A pneumatic slide carries its tool plate on two of these shafts, so 6,000 are needed a year. One end stands on the floor of a pocket in the plate, 10.2 × 8.2 mm and 1.5 mm deep with 2 mm corner radii, and an M5 screw enters it by 10 mm. From that end, with the slide retracted, a front wiper begins at 3.7 mm, PTFE-lined bushings of 10.02 mm bore lie at 6.7 to 18.7 and 75.8 to 87.8 mm, and a rear wiper ends at 90.8 mm. The plate then moves 50 mm out, and the shaft must still fill the rear wiper. At full reach each shaft carries 10 N across it, 6.5 mm ahead of its end, and may bend 0.03 mm there. It slides 120 km between overhauls, in cardboard dust.

Stiffness sets the diameter. At full reach the load hangs 63 mm ahead of the front bushing's edge. A 10 mm steel shaft bends 0.02 mm there; an 8 mm one would bend 0.05 mm and fail.

Long sliding in dust calls for a hard, fine surface, so the stock is hardened shafting, bought chromed and ground to f7, 9.98 mm in the middle of its tolerance. Only the ends are turned and milled.

The rear wiper needs 90.8 + 50 = 140.8 mm of shaft, and the length is 144.5 mm. A 0.8 mm chamfer on the tail eases it through wipers and bushings.

The plate end is tapped M5, 11.5 mm deep. Two flats, 8 mm across, key it in the pocket while the screw is turned. They end at 2.2 mm, 1.5 mm short of the wiper.

The model, in CadQuery:

```python
"""Guide shaft. The tapped end is z = 0."""

import math
import cadquery as cq

EDGE_BREAK = 0.3
DRILL_POINT = 140  # degrees
M5 = 5
M5_DRILL = 4.2
THREAD_MOUTH = 5.4  # countersink of every tapped hole
END_THREAD, END_DRILL = 11.5, 14  # depths of the thread and of its drilled hole
SHAFT_D, SHAFT_L, SHAFT_TAIL_CHAMFER = 10, 144.5, 0.8
SHAFT_PLAY = 0.02  # the middle of f7, over the chrome
SHAFT_FLATS, SHAFT_FLATS_L, SHAFT_FLATS_R = 8, 2.2, 0.5  # hold the shaft in the plate while its screw is turned; they end short of the wiper


def point_length(d):
    """Length of a drill's point."""
    return d / 2 / math.tan(math.radians(DRILL_POINT / 2))


def tapped(thread_depth, drill_depth):
    """A blind M5 hole, up from z = 0."""
    return (
        cq.Workplane("XZ")
        .polyline(
            [
                (0, 0),
                (THREAD_MOUTH / 2, 0),
                (M5 / 2, (THREAD_MOUTH - M5) / 2),
                (M5 / 2, thread_depth),
                (M5_DRILL / 2, thread_depth),
                (M5_DRILL / 2, drill_depth),
                (0, drill_depth + point_length(M5_DRILL)),
            ]
        )
        .close()
        .revolve(360, (0, 0, 0), (0, 1, 0))
    )


def flats(across, length, radius):
    """Two flats from the end at z = 0, square to y, that run out in a radius."""
    cutter = (
        cq.Workplane("XY")
        .box(2 * SHAFT_D, across, 2 * length)
        .edges("|X")
        .fillet(radius)
        .translate((0, across, 0))
    )
    return cutter.union(cutter.mirror("XZ"))


shaft = (
    cq.Workplane("XY")
    .circle((SHAFT_D - SHAFT_PLAY) / 2)
    .extrude(SHAFT_L)
    .faces("<Z")
    .edges()
    .chamfer(EDGE_BREAK)
    .faces(">Z")
    .edges()
    .chamfer(SHAFT_TAIL_CHAMFER)
    .cut(tapped(END_THREAD, END_DRILL))
    .cut(flats(SHAFT_FLATS, SHAFT_FLATS_L, SHAFT_FLATS_R))
)

result = shaft
```
